- Box that houses two servos in the upper leg of a walking robot; 30 a year.
- Datum: lift axis at x = 0, knee axis at x = 86, y = 0 in the leg's middle.
- Servos: cases 40 x 20 x 38, shafts toward -y, tails facing each other, noses 10 beyond their axes. Lugs 18 wide reach 17 beyond the axes. The backs lie at y = 20.2, where a 6 mm spacer stands on each axis.
- A lid carries the servos by their tails and meets the box at y = -18.2. Its four 2.2 mm screws are at x = 27 and 59, z = 13.3 and -13.3. The box goes on last, over the wired servos.
- Stall torque: 4.4 N m each.
- Forks turn round both ends, with inner faces at y = 23.1 and -23.1. A wall passes 22 from the knee axis.
- Leads: a 5 mm trunk enters from below; on four legs a 3.5 mm lead to the foot leaves there too, and on one leg it leaves at the top, near the knee.

The box must slide over two wired servos, so it is a deep tray, open on the lid's side. Sintered nylon gives the tray, ribs and windows in one piece. It is built open side up, with the layers running along its length.

The back ends at y = 22.6, about 0.5 mm inside the fork. The ends stand 14 mm beyond the axes and have 3 mm corners, so they sweep a radius of 20.4 mm and clear the wall by 1.6 mm. The servo lugs reach 3 mm beyond the ends, so each end has an 18.6 mm window for them.

The side walls are 2 mm. Ribs 6 mm wide grip each case in a 20.4 mm gap. They stand 33 mm apart, so a stalled servo presses on them with 4.4 N m / 33 mm = 133 N, spread over the depth of the case. The inner ribs also take the lid's screws.

A 24 x 16 mm window below admits the trunk with slack and lets the foot's lead out beside it. A 16 x 4.5 mm slot on top lets that lead out on the one leg where it runs over the knee.

The model, in build123d:

```python
"""Thigh."""

from functools import cache
from build123d import *

SMALL_PILOT = 1.7
POCKET = 0.2  # play a side in printed pockets
SERVO_NOSE = 10
SERVO_W = 20
SERVO_H = 38
TAB_W = 18
HORN_Z = 8.4
FORK = 26.2  # from the middle to a fork's outer faces
SERVO_TOP = FORK - HORN_Z
SERVO_BASE = SERVO_H - SERVO_TOP
SHIM_D = 6
THIGH_L = 86
THIGH_HALF, THIGH_H, THIGH_END, THIGH_WALL, LID_T = 22.6, 33, 14, 2, 4.4
LID_SCREW = (16, 13.3)
RIB_W = 6
LEAD_WINDOW, LEAD_Y = (24, 16), 11
LEAD_SLOT, LEAD_SLOT_X = (16, 4.5), 80  # on top, for a lead that runs over the knee
CUT = Mode.SUBTRACT


def block(x, y, z, mode=Mode.ADD):
    """A box between two values on each axis."""
    with Locations([tuple(sum(span) / 2 for span in (x, y, z))]):
        Box(*(abs(b - a) for a, b in (x, y, z)), mode=mode)


def both(size):
    return -size / 2, size / 2


def cross_bore(d, y0, y1, at):
    """Holes along y, at (x, z)."""
    with Locations([(x, (y0 + y1) / 2, z) for x, z in at]):
        Cylinder(d / 2, abs(y1 - y0), rotation=(90, 0, 0), mode=CUT)


LID_FACE = LID_T - THIGH_HALF
LID_HOLES = [(THIGH_L / 2 + s * LID_SCREW[0], t * LID_SCREW[1]) for s in (-1, 1) for t in (-1, 1)]
THIGH_AXES = [(0, 0), (THIGH_L, 0)]


def thigh_outline(y):
    with BuildSketch(Plane.XZ.offset(-y), mode=Mode.PRIVATE) as outline:
        with Locations((THIGH_L / 2, 0)):
            RectangleRounded(THIGH_L + 2 * THIGH_END, THIGH_H, 3)
    return outline.sketch


@cache
def make_thigh():
    """A box for the lift and knee servos, tail to tail, open toward the horns at -y."""
    room, snug = THIGH_H - 2 * THIGH_WALL, SERVO_W / 2 + POCKET
    with BuildPart() as thigh:
        extrude(thigh_outline(THIGH_HALF), THIGH_HALF - LID_FACE)
        block((-SERVO_NOSE - POCKET, THIGH_L + SERVO_NOSE + POCKET), (LID_FACE, SERVO_BASE), both(room), CUT)
        block((-THIGH_END, THIGH_L + THIGH_END), (LID_FACE, SERVO_BASE - 2.5), both(TAB_W + 3 * POCKET), CUT)
        for x in (-RIB_W, THIGH_L + RIB_W, *(THIGH_L / 2 + s * LID_SCREW[0] for s in (-1, 1))):
            for side in (1, -1):
                block((x - RIB_W / 2, x + RIB_W / 2), (LID_FACE, SERVO_BASE), (side * snug, side * room / 2))
        cross_bore(SMALL_PILOT, LID_FACE, LID_FACE + 9, LID_HOLES)
        cross_bore(SHIM_D + 2 * POCKET, SERVO_BASE, THIGH_HALF, THIGH_AXES)
        cross_bore(2, SERVO_BASE, THIGH_HALF, [(x, z * 0.6) for x, z in LID_HOLES] + [(THIGH_L / 2, LID_SCREW[1])])
        with BuildSketch(Plane.XY.offset(-THIGH_H / 2)):
            with Locations((THIGH_L / 2, LEAD_Y)):
                RectangleRounded(*LEAD_WINDOW, 3)
        extrude(amount=THIGH_WALL, mode=CUT)
        with BuildSketch(Plane.XY.offset(THIGH_H / 2)):
            with Locations((LEAD_SLOT_X, LEAD_Y)):
                SlotOverall(*LEAD_SLOT)
        extrude(amount=-THIGH_WALL, mode=CUT)
        block((THIGH_L / 2, LEAD_SLOT_X), [LEAD_Y + y for y in both(LEAD_SLOT[1])], (snug, room / 2), CUT)
    return thigh.part


result = make_thigh()
```
